The housing of a robot's flip drive needs its front closed round a turning flange, and the same piece must stop that flange at both ends of its travel.

The housing's face is 86 wide and 80 high, centred on the flip axis, with M3 threads at ±31, ±31. Distances forward are from this face. The flange has a hub of 48.5 mm up to 5 mm forward; from there it is a disc of 60 mm. A hardened 4 mm pin sticks out of the disc's back at 26.5 mm radius, and its tip is 2 mm from the housing's face.

The pin swings 190°, centred on straight down, and should be stopped within 5° beyond each end. The drive's peak is 16 N m. Particles from inside must not find a straight way out, and nothing may rub. For 300 units a year.

Stopping the pin and closing the gap both come down to depths in one plate, so I mill it from 6 mm 6061-T6 to the housing's outline.

The hub turns in a 49.1 mm bore with a 0.3 mm gap. The disc sinks 0.5 mm into a recess of 60.8 mm, with 0.4 mm round its rim and 0.5 mm behind it. Air must turn two corners to get out, and nothing touches.

The pin runs in a blind arc groove, 4.5 mm deep, with 0.5 mm under its tip and 1.5 mm of plate left. The groove's ends stop it just under 4° past the range. At 16 N m it pushes with 16 / 0.0265 = 600 N round the axis. The groove's end has a radius of 3 mm and the pin one of 2 mm, so they meet on a line 2.5 mm long, 31° off that direction, and the wall takes 600 / cos 31° = 700 N. The aluminium yields there, at 276 MPa, until the pin lies on a strip 700 / (2.5 × 276) = 1 mm wide. That dent is 0.02 mm deep and shifts the stop by 0.05°, so it holds the drive's peak.

Four M3 heads are sunk 3.5 mm, so the front stays flat.

The model, in FreeCAD:

```python
"""Front plate. z forward from the housing's face, y up. The flange runs in its recess as in a labyrinth."""

import math

import FreeCAD as App
import Part
from FreeCAD import Vector

FLIP_RANGE = 190
CLEAR = {2: 2.4, 3: 3.4, 4: 4.5, 5: 5.5, 6: 6.6}
COUNTERBORE = {3: 6.2, 4: 8, 5: 9.5, 6: 11}
GAP = 0.3


def four(x, y):
    return [(i * x, j * y) for i in (-1, 1) for j in (-1, 1)]


OVERRUN = 2
SEAL_GAP = 0.4
HOUSING_W = 86
HOUSING_H = 80
FRONT_T = 6
FRONT_SCREWS, FRONT_SINK, FRONT_RING_D, FRONT_RING_DEEP = four(31, 31), 3.5, 70, 0.5
FLANGE_HUB_D = 48.5
FLANGE_D = 60
FLIP_STOP_R, FLIP_STOP_DEEP, FLANGE_RECESS = 26.5, 4.5, 1.5


def bore(shape, points, z, d, depth):
    for x, y in points:
        shape = shape.cut(Part.makeCylinder(d / 2, depth, Vector(x, y, z - depth)))
    return shape


def counterbore(shape, points, z, m, depth, sink):
    shape = bore(shape, points, z, CLEAR[m], depth)
    return bore(shape, points, z, COUNTERBORE[m], sink)


def polar(r, angle, z):
    a = math.radians(angle)
    return Vector(r * math.cos(a), r * math.sin(a), z)


def slot_arc(r, start, swing, width, z):
    """Face of an arc-shaped slot with round ends, about the z axis."""
    end = start + swing
    middle = start + swing / 2
    inner, outer = r - width / 2, r + width / 2
    start_tip = polar(r, start, z) + polar(width / 2, start - 90, 0)
    end_tip = polar(r, end, z) + polar(width / 2, end + 90, 0)
    arcs = [
        Part.Arc(polar(outer, start, z), polar(outer, middle, z), polar(outer, end, z)),
        Part.Arc(polar(outer, end, z), end_tip, polar(inner, end, z)),
        Part.Arc(polar(inner, end, z), polar(inner, middle, z), polar(inner, start, z)),
        Part.Arc(polar(inner, start, z), start_tip, polar(outer, start, z)),
    ]
    return Part.Face(Part.Wire([arc.toShape() for arc in arcs]))


swing = FLIP_RANGE + 2 * OVERRUN
plate = Part.makeBox(HOUSING_W, HOUSING_H, FRONT_T, Vector(-HOUSING_W / 2, -HOUSING_H / 2, 0))
plate = plate.makeChamfer(2, [e for e in plate.Edges if e.BoundBox.ZMin > FRONT_T - 0.01])
plate = bore(plate, [(0, 0)], FRONT_T, FLANGE_HUB_D + 2 * GAP, FRONT_T)
plate = bore(plate, [(0, 0)], FRONT_T, FLANGE_D + 2 * SEAL_GAP, FLANGE_RECESS)
plate = bore(plate, [(0, 0)], FRONT_T, FRONT_RING_D, FRONT_RING_DEEP)
slot = slot_arc(FLIP_STOP_R - 0.5, -90 - swing / 2, swing, 6, FRONT_T)
plate = plate.cut(slot.extrude(Vector(0, 0, -FLIP_STOP_DEEP)))
plate = counterbore(plate, FRONT_SCREWS, FRONT_T, 3, FRONT_T, FRONT_SINK)

result = plate.removeSplitter()
Part.show(result)
```
